We need one carrier a year for the electronics in a sealed tube of 138 mm least bore. All modules must come off singly.

Datum: x forward from the rear cap's inner face, y to port, z up from the tube's axis.
- Support: a flat face at y = 16, reaching to x = 77, with M4 threads at x = 35 and 53, z = 13 and -25.
- Port side: two terminal strips, M4 at x = 77 and 141, z = 22 and -38.
- Starboard: a regulator, 26 mm long in x and 16 mm deep in y, M4 at x = 171, z = 19 and -35; board posts of 4.2 mm at (157, 27), (157, -39) and (123, -6). The posts hold a power board whose near face is at y = -7 and which reaches forward to x = 161.
- On top, at z = 38: six speed controllers of 17 x 32 mm in a row, x = 53 to 163, centred on y = -8. Their cover takes M3 screws at x = 38.5 and 177.5. They give off heat.
- Front: a support ring's rear face at x = 193, M4 at y = 0, z = -4 and 18.

Total load is under 1 kg.

The modules need three planes: an upright one for strips and regulator, a level one for the controllers, and a cross face for the ring. One sheet with two bends gives all three. It is 2 mm aluminium 5052, which bends without cracking at a 2 mm inside radius and spreads the controllers' heat.

The upright spine lies on the support at y = 16 and runs from x = 28 to the ring. It is 86 mm high, enough for the lowest fixings at z = -39.

At the top a ledge turns to starboard as far as y = -30. It is 148 mm long and lies under all six controllers and both cover screws. The bend also stiffens the spine along its length.

At the front a toe 38 mm high turns the same way and meets the ring at x = 193. Both bends go one way, so the blank needs no turning over.

The strips sit on pressed-in M4 studs, so each strip comes off with its nuts from one side. The holes for them and for the regulator are drilled after bending.

On such studs the regulator would not come off singly: the power board overlaps it by 3 mm and lets it move out only 7 mm, while the studs would stand 13 mm proud. So both regulator holes, at x = 171, are 4.5 mm wide, for loose M4 x 16 screws put in from port. With nuts and screws out, the regulator slides 4 mm forward along the spine, then passes the board with 1 mm to spare and stays 3 mm clear of the toe.

The part in build123d (millimetres):

```python
"""Chassis. An upright spine on the heat bridge (the support), with a ledge for the controllers and a toe for the bulkhead (the support ring).

x = 0 lies 138 mm forward of the rear cap's inner face; y and z are the brief's.
"""

from build123d import *

M4_CLEAR = 4.5
BRIDGE_Y = (6, 16)
BRIDGE_Z = -6
CHASSIS_T, CHASSIS_BEND = 2, 2
SPINE_REAR, SPINE_Y, SPINE_Z = -110, (BRIDGE_Y[1], BRIDGE_Y[1] + CHASSIS_T), (-48, 38)
SPINE_SCREWS_X = (-103, -85)
LEDGE_X, LEDGE_Y = (-104, 44), -30
TOE_Y, TOE_Z = -10, (-12, 26)
TOE_STUDS = [(0, z) for z in (-4, 18)]
MODULE_Z = -8
BRICK_PITCH = 38
POWER_X = -49
POWER_POSTS = [(68, 33), (68, -33), (34, 0)]
POST_HOLE = 4.2
REGULATOR_X = 33
REGULATOR_PITCH = 54
STRIPS_X = (-61, 3)
STRIP_PITCH = 12
ESC_Y = -8
RACK_X = sum(LEDGE_X) / 2
RACK_PITCH = 139
BULKHEAD_X = 55
CUT = Mode.SUBTRACT


def barrel(d, z0, z1, mode=Mode.ADD):
    """A cylinder on the z axis between two heights."""
    with Locations((0, 0, (z0 + z1) / 2)):
        Cylinder(d / 2, abs(z1 - z0), mode=mode)


def block(xs, ys, zs, mode=Mode.ADD):
    """A box between two values on each axis."""
    with Locations((sum(xs) / 2, sum(ys) / 2, sum(zs) / 2)):
        Box(*(abs(b - a) for a, b in (xs, ys, zs)), mode=mode)


def place(origin, z_dir, x_dir=None):
    return Location(Plane(origin, x_dir=x_dir, z_dir=z_dir))


def span(middle, width):
    return middle - width / 2, middle + width / 2


BRICKS_Z = span(BRIDGE_Z, BRICK_PITCH)[::-1]  # heights of the screws into the support
SPINE_SCREWS = [(x, z) for x in SPINE_SCREWS_X for z in BRICKS_Z]
STRIP_STUDS = [(x, z) for x in STRIPS_X for z in span(MODULE_Z, 5 * STRIP_PITCH)]  # to port
REGULATOR_SCREWS = [(REGULATOR_X, z) for z in span(MODULE_Z, REGULATOR_PITCH)]  # loose, from port: with them out, the regulator slides clear of the power board
SPINE_POSTS = [(POWER_X + u, BRIDGE_Z + v) for u, v in POWER_POSTS]
RACK_SCREWS = [(x, ESC_Y) for x in span(RACK_X, RACK_PITCH)]
BEND_R = CHASSIS_BEND + CHASSIS_T


def flange(length):
    """A right-angle bend and its leg. The sheet arrives along +x between y = 0 and its thickness, and turns toward +y."""
    with BuildSketch() as bend:
        with Locations((0, BEND_R)):
            Circle(BEND_R)
            Circle(CHASSIS_BEND, mode=CUT)
        Rectangle(BEND_R, BEND_R, align=Align.MIN, mode=Mode.INTERSECT)
        with Locations((CHASSIS_BEND, BEND_R)):
            Rectangle(CHASSIS_T, length - BEND_R, align=Align.MIN)
    return bend.sketch


(near, far), (low, top) = SPINE_Y, SPINE_Z
ledge, toe = flange(far - LEDGE_Y), flange(far - TOE_Y)
with BuildPart() as chassis:
    block((SPINE_REAR, BULKHEAD_X - BEND_R), SPINE_Y, (low, top - BEND_R))
    fillet(chassis.edges().filter_by(Axis.Y), 3)
    extrude(place((LEDGE_X[0], far, top - BEND_R), (1, 0, 0), (0, 0, 1)) * ledge, amount=LEDGE_X[1] - LEDGE_X[0])
    extrude(place((BULKHEAD_X - BEND_R, far, TOE_Z[1]), (0, 0, -1), (1, 0, 0)) * toe, amount=TOE_Z[1] - TOE_Z[0])
    for d, spots in ((4, STRIP_STUDS), (POST_HOLE, SPINE_POSTS), (M4_CLEAR, SPINE_SCREWS + REGULATOR_SCREWS)):
        with Locations(*[place((x, near, z), (0, 1, 0)) for x, z in spots]):
            barrel(d, 0, CHASSIS_T, CUT)
    with Locations(*[place((BULKHEAD_X, y, z), (-1, 0, 0)) for y, z in TOE_STUDS]):
        barrel(4, 0, CHASSIS_T, CUT)
    with Locations(*RACK_SCREWS):
        barrel(3, top - CHASSIS_T, top, CUT)

result = chassis.part
```
